- Job: the flat bed of a filament printer, under a 200 x 200 mm print area that lies up to 3 mm off the plate's centre.
- Datum: centre of the plate, x across, y along its travel.
- It rests on two carriers along y, at x = ±84, each 111 mm long. M3 countersunk screws enter them at y = ±33.
- A belt anchor hangs below, on M3 countersunk screws at x = −17, y = −18 and −36. It pulls along y with up to 40 N.
- A 0.5 mm adhesive film covers the whole top, so nothing may stand proud.
- An inductive sensor, range 4 mm on any metal, must detect the plate from 2 mm.
- Load: a 1 kg print; sag should stay well below a 0.2 mm layer.
- The bed reverses constantly, so mass counts.
- Not heated. 1,500 a year.

The sensor needs metal and the drive wants little mass, so the plate is aluminium, 5052-H32.

Sag sets the thickness. Take 1 kg in the middle of the 168 mm span, and count only the 110 mm of width that the carriers support. A 3 mm plate then sags 0.06 mm. A 2 mm plate would sag 0.19 mm, almost a whole layer. At 3 mm it weighs about 390 g.

The outline is 220 mm square, which leaves at least 7 mm round the print area. It is laser-cut with 2 mm corner radii. The six holes are drilled 3.4 mm and countersunk to 6.8 mm in a jig, so the 6.7 mm heads sit just below the surface and the film lies flat over them. Tumbling breaks the edges, which hands touch whenever a print is taken off.

The part in build123d (millimetres):

```python
"""Bed plate."""

from build123d import *

SIDES = (-1, 1)
Y_ROD_X = 84
M3_CLEAR = 3.4
BED_SIDE = 220
BED_THICK = 3
BED_CORNER = 2
CARRIER_SCREW_Y = 33
ANCHOR_Y = -27
CARRIER_SCREWS = [(a * Y_ROD_X, b * CARRIER_SCREW_Y) for a in SIDES for b in SIDES]
ANCHOR_SCREW_X = -17
ANCHOR_SCREWS = [(ANCHOR_SCREW_X, ANCHOR_Y + s * 9) for s in SIDES]
COUNTERSINK_D = 6.8

with BuildPart() as plate:
    with BuildSketch():
        RectangleRounded(BED_SIDE, BED_SIDE, BED_CORNER)
    extrude(amount=BED_THICK)
    with Locations(*[(x, y, BED_THICK) for x, y in CARRIER_SCREWS + ANCHOR_SCREWS]):  # ISO 10642 M3
        CounterSinkHole(M3_CLEAR / 2, COUNTERSINK_D / 2, counter_sink_angle=90)

result = plate.part
```
